This is the robot's floor plate, 200 a year. Datum: the robot's centre, x across, y along.

- M6 screws pass up into posts at (±76, ±121), (±184, ±121), (±76, ±229) and (0, −198.2), and into guide rods at (±128, ±45).
- M4 screws from above hold the battery tray at x = ±14, y = −160, 10 and 180, and the battery guide at (±14, 230).
- Wheels 170 across and 44 wide stand at (±175, 0). Each drops out downward with its axle, a 50 mm wide clamp and a lead that reaches in to x = ±76.5.
- Castors sweep circles of 58 radius about (±150, ±196), at the plate's height.
- A mild-steel bumper rail, 422 × 514 inside, is fixed to the rim for good.

The battery weighs 100 N; allow 400 N over a sill. Weight is welcome this low.

The rail has to stay on for good, so I weld it, and that makes the plate mild steel. Its weight helps against tipping. It is laser-cut from 4 mm sheet, with the eight M4 holes tapped in the plate.

The outline is 422 × 514, to meet the rail. The corners are cut away on a 61 mm radius about each castor's swivel, which leaves 3 mm round the sweep. Each wheel gets a 52 × 178 slot, 4 mm clear all round. A 54 mm wide opening runs on from it to x = ±72, so axle, clamp and lead come down together. A strip 10 mm wide remains outside each wheel to carry the rail.

Taking 400 N midway between posts 152 apart, on a strip only 200 wide, gives 15.2 Nm over 533 mm³, or 29 MPa. The M6 holes are 6.6, for screws from below.

The model, in CadQuery:

```python
"""Base plate."""

import cadquery as cq

WIDTH = 438
LENGTH = 530
PLATE = 4
BASE_INSET = 8
WHEEL_X = 175
WHEEL_SLOT = (52, 178, 8)
GUIDE_X = 128
GUIDE_Y = 45
AXLE_WAY = (56, 54, 7)
CASTER_WELL = 61
SEAT_X = 130
SEAT_Y = 175
SEAT_POSTS = 54
POST_D = 16
BATTERY = (116, 400, 120)
BATTERY_Y = 10
BATTERY_REAR = BATTERY_Y + BATTERY[1] / 2
KEEPER_GAP = 0.2
KEEPER_Y = BATTERY_Y - BATTERY[1] / 2 - KEEPER_GAP - POST_D / 2
TRAY_SCREW_X = 14
TRAY_SCREW_PITCH = 170
RAMP = (137, 38, 30)
RAMP_Y = BATTERY_REAR + 1 + RAMP[1] / 2
CLEAR = {2.5: 2.9, 3: 3.4, 4: 4.5, 5: 5.5, 6: 6.6, 8: 9}


def two(x, y):
    return [(-x, y), (x, y)]


def four(x, y):
    return two(x, -y) + two(x, y)


SEAT_POST_UV = four(SEAT_POSTS, SEAT_POSTS)[:3]  # the caster swings under the fourth corner
SEAT_POST_XY = [p for u, v in SEAT_POST_UV for p in four(SEAT_X + u, SEAT_Y + v)]
GUIDES = [(s * GUIDE_X, y) for s in (-1, 1) for y in (-GUIDE_Y, GUIDE_Y)]
BASE_SCREW_XY = SEAT_POST_XY + GUIDES + [(0, KEEPER_Y)]
TRAY_SCREW_XY = [p for k in (-1, 0, 1) for p in two(TRAY_SCREW_X, BATTERY_Y + k * TRAY_SCREW_PITCH)]
RAMP_SCREW_XY = two(TRAY_SCREW_X, RAMP_Y)


def rounded_blocks(width, length, radius, points):
    """Plate-thick blocks with rounded corners, one at each point."""
    return (
        cq.Workplane("XY")
        .pushPoints(points)
        .rect(width, length)
        .extrude(PLATE)
        .edges("|Z")
        .fillet(radius)
    )


def make_base_plate():
    """Its corners are cut away for the casters; the bumper rails run round them."""
    w, l = WIDTH - 2 * BASE_INSET, LENGTH - 2 * BASE_INSET
    inner = GUIDE_X - AXLE_WAY[0]
    wells = rounded_blocks(
        6 * CASTER_WELL, 6 * CASTER_WELL, CASTER_WELL, four(w / 2 + CASTER_WELL, l / 2 + CASTER_WELL)
    )
    wheel_slots = rounded_blocks(*WHEEL_SLOT, two(WHEEL_X, 0))
    axle_ways = rounded_blocks(WHEEL_X - inner, *AXLE_WAY[1:], two((inner + WHEEL_X) / 2, 0))
    return (
        cq.Workplane("XY")
        .rect(w, l)
        .extrude(PLATE)
        .cut(wells)
        .cut(wheel_slots)
        .cut(axle_ways)
        .faces(">Z")
        .workplane(origin=(0, 0, PLATE))
        .tag("top")
        .pushPoints(BASE_SCREW_XY)
        .hole(CLEAR[6])
        .workplaneFromTagged("top")
        .pushPoints(TRAY_SCREW_XY + RAMP_SCREW_XY)
        .hole(4)
    )


result = make_base_plate()
```
